Through the hollow roll joint of a robot, this guide must keep two sets of lines apart from what turns: a tool's hoses, which need at least 350 mm², and an 8.2 mm braided motor harness that is laid in from the side. It stands still while a steel tube of 32 mm bore turns round it, from 86 to 193 mm from its rear end. A bush supports the first 13 mm, and a plate at 80 to 84 mm must also keep it from rotating. A cable drum sits on it from 334 to 371 mm and is fixed by an M4 screw at 354 mm. Its front end, at 392 mm, runs in a turning cuff. Bush and cuff have 30.5 mm bores. It lies near live wiring. Cable ties round it at 72 and 284 mm hold the harness in. The robot is built 1,000 times a year.

The section is the same from end to end, and no stock tube has a channel for the harness, so I extrude a profile and saw it to 392 mm. PC-ABS is stiff and insulating, so the guide needs no earth wire as a metal one would. It must be a flame-retardant V-0 grade, as plain PC-ABS burns on.

The outside is 30 mm, which leaves 1 mm all round inside the turning tube. A flute 9 mm wide and 10 mm deep takes the harness wholly within that circle, and its lips are rounded by 2 mm so that they do not cut the braid. The wall is 1.5 mm throughout, also round the flute, which lets the profile cool evenly. About 450 mm² remains for the hoses.

A flat 2 mm deep along one side lets the plate hold the tube against turning. Between plate and cuff, 10 N at mid-span bends it by less than 0.2 mm, well inside the gap. One 4.1 mm hole takes the drum's screw.

The model, in OpenSCAD:

```openscad
// Guide tube, standing on its rear end at z = 0. GUIDE_TUBE_ENDS and COIL_SCREW_X count from the elbow's axis, 42 mm further forward.

$fn = 96;
eps = 0.01;

GUIDE_TUBE = 30;
GUIDE_TUBE_WALL = 1.5;
GUIDE_TUBE_ENDS = [-42, 350];
GUIDE_FLAT = 2;
FLUTE_W = 9;
FLUTE_DEPTH = 10;
FLUTE_LIP_R = 2;
COIL_SCREW_X = 312;

GUIDE_TUBE_L = GUIDE_TUBE_ENDS[1] - GUIDE_TUBE_ENDS[0];
GUIDE_TUBE_HOLE_D = 4.1;  // takes the tip of the drum's set screw
GUIDE_TUBE_HOLE_DEPTH = 3;

// The guide tube's round with its flat on x.
module guide_outline() {
    intersection() {
        circle(d = GUIDE_TUBE);
        translate([-GUIDE_TUBE / 2 - GUIDE_FLAT, -GUIDE_TUBE])
            square([GUIDE_TUBE, 2 * GUIDE_TUBE]);
    }
}

// The flute opens toward -y.
module flute_outline() {
    half = FLUTE_W / 2;
    floor_y = FLUTE_DEPTH - GUIDE_TUBE / 2;
    hull() {
        translate([0, floor_y - half])
            circle(r = half);
        translate([-half, -GUIDE_TUBE])
            square([FLUTE_W, 1]);
    }
}

module rounded_outline() {
    offset(r = FLUTE_LIP_R)
        offset(delta = -FLUTE_LIP_R)
            difference() {
                guide_outline();
                flute_outline();
            }
}

module guide_section() {
    difference() {
        rounded_outline();
        offset(delta = -GUIDE_TUBE_WALL)
            rounded_outline();
    }
}

difference() {
    linear_extrude(height = GUIDE_TUBE_L)
        guide_section();
    translate([-GUIDE_TUBE / 2 - eps, 0, COIL_SCREW_X - GUIDE_TUBE_ENDS[0]])
        rotate([0, 90, 0])
            cylinder(d = GUIDE_TUBE_HOLE_D, h = GUIDE_TUBE_HOLE_DEPTH + eps);
}
```
